This part takes the thrust of a track tensioner into the side frame of a crawler. Two per machine, 240 a year.

Take the tensioner's axis as datum. The frame is an inverted steel channel, 230 wide inside and centred on the axis. Its roof's underside is 92 above the axis, with inside bends of 12 radius, and its open edge is 93 below. The part is fixed in there for good, square to the axis.

The tensioner's piston ends in a flat head of 75 diameter that bears on the front face. An M24 stud, 56 long, goes on from the head and takes a nut 21.5 high behind.

When a stone jams in the track the head pushes with 88 kN. Mud reaches the part from below.

The thrust has to cross from a 75 mm head at the centre to the channel's walls. A flat plate welded in on three sides is enough: S355, cut by plasma and drilled for the stud.

Thickness decides it. Taken as a beam between the side walls alone, the plate sees 88 kN x (2 x 230 - 75) / 8 = 4.2 kN m. At the hole, 132 mm of its 157 mm height is left. At 30 thick that gives 214 MPa, against a yield of 345 for S355 this thick; 20 mm plate would reach 481. The stud still has length for its nut.

The plate fills the 230 between the walls and reaches the roof. Its top corners are clipped by 15 to pass the 12 mm bends. The 25 mm hole clears the M24 stud, which only holds the piston in place; the thrust goes through the face.

CAD program (build123d, mm):

```python
"""Bulkhead."""

from build123d import *

AXLE_Z = 270
WALL = 10
FRAME_W = 250
FRAME_TOP = 372
FRAME_IN = FRAME_W / 2 - WALL
WEB_FOOT = 205
WEB_CLIP = 15
BULKHEAD_T = 30
BULKHEAD_HOLE = 25


def polygon(points, plane=Plane.XY, radius=None):
    """A face through the points; radius rounds the corners given as {index: radius}."""
    with BuildSketch() as sketch:
        with BuildLine():
            Polyline(*points, close=True)
        make_face()
        for index, r in (radius or {}).items():
            fillet(sketch.vertices().sort_by_distance((*points[index], 0))[0], r)
    return plane * sketch.sketch


def web():
    """The plate's outline across the channel, about the tensioner's axis; y is up."""
    top, foot = FRAME_TOP - WALL - AXLE_Z, WEB_FOOT - AXLE_Z
    return polygon([(-FRAME_IN, foot), (FRAME_IN, foot), (FRAME_IN, top - WEB_CLIP), (FRAME_IN - WEB_CLIP, top), (WEB_CLIP - FRAME_IN, top), (-FRAME_IN, top - WEB_CLIP)])


face = web()
thickness = BULKHEAD_T
holes = [(0, 0, BULKHEAD_HOLE)]
edge = 0

with BuildPart() as part:
    extrude(face, thickness, dir=(0, 0, 1))
    if edge:
        chamfer(part.edges().filter_by(Plane.XY), edge)
    for x, y, d in holes:
        with Locations((x, y, thickness)):
            Hole(d / 2)

result = part.part
```
